- Carries the spinning grip of a mill's crank and stays on the crank for good.
- Datum: the outer face of the crank's eye. The eye is cast iron, 17.5 mm across and 11 mm thick, with a 9.1 mm through hole.
- The grip is wood, 79 mm long, with a 9.5 mm bore. It must turn freely and have about 1 mm of end play.
- A standard M6 washer, 12 mm across, 1.6 mm thick and with a 6.4 mm hole, holds the grip at its outer end.
- The hand pushes sideways with 144 N, about 41 mm from the datum, turning around with the crank.
- Wet hands and washing. 50,000 a year.

A plain pin with steps suits cold heading: soft steel wire, zinc plated, and soft enough to rivet at both ends. The main diameter is 9 mm, which gives the grip 0.5 mm of play. Bending at the eye is 144 x 41.5 / 71.6 mm³ = 83 MPa, modest for this steel.

A shoulder 14 mm across and 1.5 mm thick rests on the eye. It is backed while the inner end is riveted over behind the eye, so the blow doesn't go through the long pin. It bears on 89 mm² of iron.

The outer step stands 81.5 mm from the eye. Less the shoulder, that leaves 80 mm for the 79 mm grip. The fillet at the shoulder is only 0.2 mm, so it reaches 9.4 mm across and stays inside the 9.5 mm bore. The grip has its full 1 mm of end play when centred, and 80 - 0.2 - 79 = 0.8 mm when the hand presses it against the pin. A 0.6 mm fillet would reach 10.2 mm across and leave only 0.4 mm there.

The small fillet costs some strength. Bending beside it is 144 x 40 / 71.6 mm³ = 80 MPa, and the corner raises this about 2.9 times, to 230 MPa; a 0.6 mm fillet would raise it about 2.0 times, to 160 MPa. The push turns with the crank, so it always bends the pin the same way: the corner's stress swings by 115 MPa to either side of its mean, and the mean bending is 40 MPa. Soft steel with a tensile strength of about 350 MPa endures a swing of about 160 MPa, so the pin uses 115 / 160 + 40 / 350 = 0.83 of its endurance.

The washer sits against the outer step on a 6.3 mm tip, so riveting the tip can't squeeze the grip and stop it from turning.

CAD program (FreeCAD, mm):

```python
"""Spindle. z = 0 is the shoulder's face on the crank's eye. Both ends are riveted: one behind the eye, one on the grip's washer."""

import math

import FreeCAD as App
import Part
from FreeCAD import Vector

EYE_L = 11
GRIP_L = 79
GRIP_PLAY = 0.5
SHOULDER_D = 14
SHOULDER_T = 1.5
CAP_T = 1.6
HEAD_D = 10
HEAD_H = 1.6
SPINDLE_D = 9
TIP_D = 6.3
RIVET_D = 12.5
RIVET_H = 2
CAP_Z = SHOULDER_T + GRIP_L + 2 * GRIP_PLAY
tenon = EYE_L
tip = CAP_T
riveted = True

r = SPINDLE_D / 2
fillet_r = 0.2  # stays inside the grip's 9.5 mm bore
fillet_start = Vector(r + fillet_r, 0, SHOULDER_T)
fillet_end = Vector(r, 0, SHOULDER_T + fillet_r)
k = fillet_r * (1 - math.sqrt(0.5))
fillet_mid = Vector(r + k, 0, SHOULDER_T + k)

lower = Part.makePolygon([
    Vector(0, 0, -tenon),
    Vector(r, 0, -tenon),
    Vector(r, 0, 0),
    Vector(SHOULDER_D / 2, 0, 0),
    Vector(SHOULDER_D / 2, 0, SHOULDER_T),
    fillet_start,
])
fillet = Part.Arc(fillet_start, fillet_mid, fillet_end).toShape()
upper = Part.makePolygon([
    fillet_end,
    Vector(r, 0, CAP_Z),
    Vector(TIP_D / 2, 0, CAP_Z),
    Vector(TIP_D / 2, 0, CAP_Z + tip),
    Vector(0, 0, CAP_Z + tip),
    Vector(0, 0, -tenon),
])
profile = Part.Face(Part.Wire(lower.Edges + [fillet] + upper.Edges))
part = profile.revolve(Vector(0, 0, 0), Vector(0, 0, 1), 360)

if riveted:
    rivet = Part.makeCylinder(RIVET_D / 2, RIVET_H, Vector(0, 0, -tenon - RIVET_H))
    rim = [e for e in rivet.Edges if e.BoundBox.ZMax < -tenon - RIVET_H / 2]
    rivet = rivet.makeFillet(1.5, rim)

    center = Vector(0, 0, CAP_Z + tip)
    side = Vector(HEAD_D / 2, 0, CAP_Z + tip)
    top = Vector(0, 0, CAP_Z + tip + HEAD_H)
    dome = Part.Ellipse(side, top, center).toShape(0, math.pi / 2)
    head_wire = Part.Wire([dome] + Part.makePolygon([top, center, side]).Edges)
    head = Part.Face(head_wire).revolve(center, Vector(0, 0, 1), 360)

    part = part.fuse(rivet).fuse(head)

result = part
Part.show(result)
```
